- Main housing of a flat 60-way cable plug. It carries the contact block, the cable clamp and the earth point, and it screens them. A separate cover closes the underside and the back.
- Datum: x from the plug's blind end, y back from the mouth, z from mid-plane.
- Contact block: 105 x 23 mm, centred on x = 55, y = 2.5 to 15. Two steel brackets at x = 8 and 102 hold it; their outer faces lie at z = ±14.
- Cover: inner faces at z = -14 and y = 44. From y = 32 back it also laps over the hood's upper face, 0.3 mm clear of it, so nothing may stand up there.
- Cables: 20 mm and 6 mm, leaving the far end near x = 156 and leaning 8 degrees back from the mouth. The small one lies 12 mm nearer the mouth and 7 mm higher. A rubber grommet with a 1 mm neck lines their opening.
- Clamp pad, 37 x 15 mm, inside the upper face beyond x = 110; it brings in 100 N along the cables.
- Earth standoff: 7.1 mm hole at x = 74, y = 37.
- Cleanroom air, wiped with alcohol. 2,000 a year.

Two faces are left to the cover, so the hood can be one panel with walls folded down from it. That suits laser cutting and bending, with no form tool to pay for at 2,000 a year.

It is 1.5 mm DC01 steel, which takes the welded brackets, pad and standoff. Nickel plating follows the welding, so the joints are covered too.

The standoff is welded because its hole lies near the back edge. Its centre is 6 mm from the panel's edge at y = 43, and a clinched standoff of this size needs about 8 mm, or the edge bulges and the grip weakens. A plain steel one, 7 mm across and 8 mm long, sits flush with the upper face instead. Two short fillets hold it on the inside, one toward the blind end and one toward the cable end, clear of the 2.5 mm of sheet behind the hole. Its M4 thread is tapped to 6G, which leaves room for the nickel.

The panel lies at z = 14 to 15.5. Three walls hang from it: the blind end, a wall that follows the 8 degree lean, and the cable end. The leaning wall starts with a 6.5 mm lip, which ends the mouth at x = 110 and stiffens that edge. Bends have a 1 mm inner radius, and the corners beside them are cut open to 0.5 mm past the bends so the sheet does not tear. That leaves slits 1.5 mm wide between the folded edges.

The cable opening is one taut outline round both jackets, 1 mm larger all round for the grommet's neck.

The model, in build123d:

```python
"""Hood."""

from math import acos, atan2, cos, degrees, radians, sin, tan
from build123d import *

MAIN_D, BRANCH_D = 20, 6  # the two cables
SHEET, FOLD_R = 1.5, 1
RELIEF = 0.5  # open corners beside the bends
MOUTH, HOOD_W, HALF = 110, 44, 14
SLOPE, SLOPE_L, RETURN_LIP = 8, 50, 6.5
MAIN_V, BRANCH_V, BRANCH_Z = 23.5, 11.5, (MAIN_D - BRANCH_D) / 2
EARTH_AT = (74, 37)  # too near the back edge to clinch, so the standoff is welded in
STANDOFF_D = 7.1
GROMMET_NECK = 1


def polar(r, angle, z=0):
    return Vector(r * cos(radians(angle)), r * sin(radians(angle)), z)


SLANT = Pos(MOUTH, 0) * Rot(Z=SLOPE)


def rod(d, z0, z1, d1=None, mode=Mode.ADD):
    """A round step about z, tapering to d1 if that is given."""
    base = Plane.XY.offset(z0)
    add(Solid.make_cone(d / 2, d1 / 2, z1 - z0, base) if d1 else Solid.make_cylinder(d / 2, z1 - z0, base), mode=mode)


def bore(d, z0, z1, d1=None):
    rod(d, z0, z1, d1, Mode.SUBTRACT)


def folded(middle, thickness, radius=FOLD_R):
    """The section of a sheet that is bent along its middle line."""
    end, *corners = map(Vector, middle)
    with BuildSketch() as section:
        with BuildLine():
            for corner, following in zip(corners, corners[1:]):
                before, after = (corner - end).normalized(), (following - corner).normalized()
                setback = (radius + thickness / 2) * tan(radians(before.get_angle(after) / 2))
                end = TangentArc(Line(end, corner - before * setback) @ 1, corner + after * setback, tangent=before) @ 1
            Line(end, corners[-1])
        trace(line_width=thickness)
    return section.sketch


def slanted(u, v):
    return tuple((SLANT * Pos(u, v)).position)[:2]


def across(u, y):
    """How far from the sloping wall, at u along it, a depth y lies."""
    return (y - u * sin(radians(SLOPE))) / cos(radians(SLOPE))


def hull(cables, rim):
    """The outline drawn taut round cables (x, y, diameter), at a distance rim."""
    middle = sum((Vector(x, y) for x, y, _ in cables), Vector()) / len(cables)
    ring = sorted(((Vector(x, y), d / 2 + rim) for x, y, d in cables), key=lambda c: atan2(c[0].Y - middle.Y, c[0].X - middle.X))
    with BuildSketch() as outline:
        with BuildLine():
            spans = []
            for (a, ra), (b, rb) in zip(ring, ring[1:] + ring[:1]):
                out = polar(1, degrees(atan2(b.Y - a.Y, b.X - a.X) - acos((ra - rb) / (b - a).length)))
                spans.append(Line(a + out * ra, b + out * rb))
            for span, following in zip(spans, spans[1:] + spans[:1]):
                TangentArc(span @ 1, following @ 0, tangent=span % 1)
        make_face()
    return outline.sketch


ENTRY = [(MAIN_V, 0, MAIN_D), (BRANCH_V, BRANCH_Z, BRANCH_D)]
KNEE = FOLD_R + SHEET
BACK = HOOD_W - FOLD_R
END_W = across(SLOPE_L, BACK)

top, skin, shoulder = HALF + SHEET / 2, SHEET / 2, HALF - FOLD_R - RELIEF
with BuildPart() as hood:
    with BuildSketch(Plane.XY.offset(HALF)):
        Polygon((KNEE, 0), (MOUTH, 0), slanted(KNEE - RELIEF, 0), slanted(KNEE - RELIEF, KNEE + RELIEF), slanted(KNEE + RELIEF, KNEE + RELIEF),
                slanted(KNEE + RELIEF, KNEE), slanted(SLOPE_L - KNEE, KNEE), slanted(SLOPE_L - KNEE, across(SLOPE_L - KNEE, BACK)), (KNEE, BACK), align=None)
    extrude(amount=SHEET)
    with BuildSketch(Plane.XZ):  # blind end
        add(folded([(skin, -HALF), (skin, top), (2 * KNEE, top)], SHEET))
    extrude(amount=-BACK)
    with Locations((0, BACK, -HALF)):
        Box(SHEET, FOLD_R + SHEET, HALF + shoulder, align=Align.MIN)
    with BuildSketch(Plane(SLANT * Plane.YZ.offset(KNEE + RELIEF).location)):  # sloping wall's bend
        add(folded([(skin, shoulder), (skin, top), (2 * KNEE, top)], SHEET))
    extrude(amount=SLOPE_L - 2 * (KNEE + RELIEF))
    with BuildSketch(Plane(SLANT).offset(-HALF)):  # sloping wall with its return lip
        add(folded([(skin, RETURN_LIP), (skin, skin), (SLOPE_L, skin)], SHEET))
    extrude(amount=HALF + shoulder)
    with BuildSketch(Plane(SLANT * Plane.XZ.offset(-END_W).location)):  # cable end
        add(folded([(SLOPE_L - skin, -HALF), (SLOPE_L - skin, top), (SLOPE_L - 2 * KNEE, top)], SHEET))
    extrude(amount=END_W - KNEE - RELIEF)
    with BuildSketch(Plane(SLANT * Plane.YZ.offset(SLOPE_L).location)):
        add(hull(ENTRY, GROMMET_NECK))
    extrude(amount=-SHEET, mode=Mode.SUBTRACT)
    with Locations(EARTH_AT):
        bore(STANDOFF_D, HALF, HALF + SHEET)

result = hood.part
```
